- Shows how far a drill press table is tilted. Users drill up to 40° off square, to either side, and must be able to set that by eye.
- Datum: the tilt axis and the flat face where two iron discs meet, one fixed and one tilting with the table.
- Seat: the rim of the fixed disc, 86 mm in diameter and 11 mm wide from that face. Behind the rim the casting narrows.
- Counterpart: a single line on the tilting disc's rim, also 86 mm across. It ends 0.3 mm from the face. Zero is on the side where the user stands at the table's crank.
- Hands brush over it. Chips, oil and cutting fluid reach it, and it is wiped clean.
- No load. Number needed: 5,000 a year.

To be read against the line on the tilting disc, the scale has to lie on the rim and follow its curve. It is a strip 10 mm wide, rolled to 86 mm, which fits the 11 mm rim.

There are 37 ticks from 45° on one side to 45° on the other, one every 2.5°, so 40° has a tick of its own. On this radius they are 1.9 mm apart, which the eye separates easily. Every 15° a tick is 5.5 mm long instead of 3 mm. All start at the edge beside the tilting disc, next to the line that they are read against.

The ticks are engraved 0.3 mm deep, so wiping does not remove them as it would print. Aluminium 5052 rolls easily and stands up to cutting fluid. At 0.6 mm the strip is stiff enough to be tumbled, which takes the sharp edges off for the hands.

One laser engraves and cuts it. Adhesive holds it, so the casting needs no holes.

CAD program (FreeCAD, mm):

```python
"""Tilt scale. Rolled about z, the tilt axis, with its zero toward +x. Its edge on z = 0 is the one beside the tilting disc, 0.3 mm from the face where the discs meet."""

import FreeCAD as App
import Part
from FreeCAD import Vector

TILT_DISC_D = 86
TILT_RIM = 11
TICK_DEEP = 0.3
TICK_W = 0.3
TILT = 45
TILT_SCALE_SPAN, TILT_SCALE_W, TILT_TICKS = 55, TILT_RIM - 1, ((37, 3), (7, 5.5))  # how many ticks, and how long
TILT_SCALE_T = 0.6  # stiff enough to be tumbled
Z = Vector(0, 0, 1)


def band(r, thickness, z, width, start, sweep_angle):
    """A strip rolled to the inner radius r about z."""
    outer = Part.makeCylinder(r + thickness, width, Vector(0, 0, z), Z, sweep_angle)
    inner = Part.makeCylinder(r, width, Vector(0, 0, z))
    return outer.cut(inner).rotated(Vector(), Z, start)


r = TILT_DISC_D / 2
scale = band(r, TILT_SCALE_T, 0, TILT_SCALE_W, -TILT_SCALE_SPAN, 2 * TILT_SCALE_SPAN)
for count, length in TILT_TICKS:
    tick = Part.makeBox(2 * TICK_DEEP, TICK_W, length, Vector(r + TILT_SCALE_T - TICK_DEEP, -TICK_W / 2, 0))
    step = 2 * TILT / (count - 1)
    scale = scale.cut([tick.rotated(Vector(), Z, -TILT + k * step) for k in range(count)])

result = scale.removeSplitter()
Part.show(result)
```
